Each driven wheel of an indoor vehicle hangs on a sprung steel arm. This part is the arm's bearing housing, through which the arm swings on a fixed 16 mm shoulder screw.

- The screw is held between two fixed faces 113.5 mm apart.
- Two flanged bronze bushes run on it: 16 mm bore, 20 mm outside, 18 mm long under a flange 2 mm thick and 24 mm across.
- The arm is a 12 mm mild steel plate, square to the screw. Its near face lies 93.5 mm from the inner fixed face, and its hole will be cut to suit.
- The chassis is welded, so allow 0.5 mm of end play on each side.
- Wheel load and spring together tilt the arm with about 70 N m; it swings 4° each way.
- Quantity: 50 a year.

Tilt decides the length. The further apart the bushes sit, the less each carries, so the tube takes all the room there is: 113.5 − 2 × 2 − 2 × 0.5 = 108.5 mm. The bushes' centres are then 90.5 mm apart, and 70 N m puts 773 N on each. Over 16 x 18 mm that is 2.7 MPa, easy for bronze.

The tube is turned from S235, which welds directly to the arm's plate. The outside is 30 mm and the bore 20 mm. The 5 mm wall gives the weld something to hold and leaves the bush flanges, 24 mm across, fully backed.

Welding pulls the bore out of round, so it is reamed for the bushes afterwards. Chamfers of 0.5 mm at both ends lead the bushes in. The tube itself has no shoulder: the bush flanges locate it endways.

The model, in OpenSCAD:

```openscad
// Pivot tube.

$fn = 96;

LEAD = 0.5;
PLATE = 6;
PIVOT_TUBE = [30, 20];
BUSH = [24, 2, 18];
LUG_Y = 270;
PIVOT_GRIP = 120;
WELD_PLAY = 0.5;

BOSS_END = LUG_Y + PLATE + WELD_PLAY - PIVOT_GRIP;
PIVOT_TUBE_L = LUG_Y - BOSS_END - 2 * BUSH[1] - 2 * WELD_PLAY;

// The sketch that a turned piece is revolved from: a tube's wall, with its corners chamfered.
module half_section(outer_d, inner_d, length, chamfer) {
    ro = outer_d / 2;
    ri = inner_d / 2;
    polygon([
        [ri + chamfer, 0],
        [ro - chamfer, 0],
        [ro, chamfer],
        [ro, length - chamfer],
        [ro - chamfer, length],
        [ri + chamfer, length],
        [ri, length - chamfer],
        [ri, chamfer]
    ]);
}

module tube() {
    rotate_extrude()
        half_section(PIVOT_TUBE[0], PIVOT_TUBE[1], PIVOT_TUBE_L, LEAD);
}

tube();
```
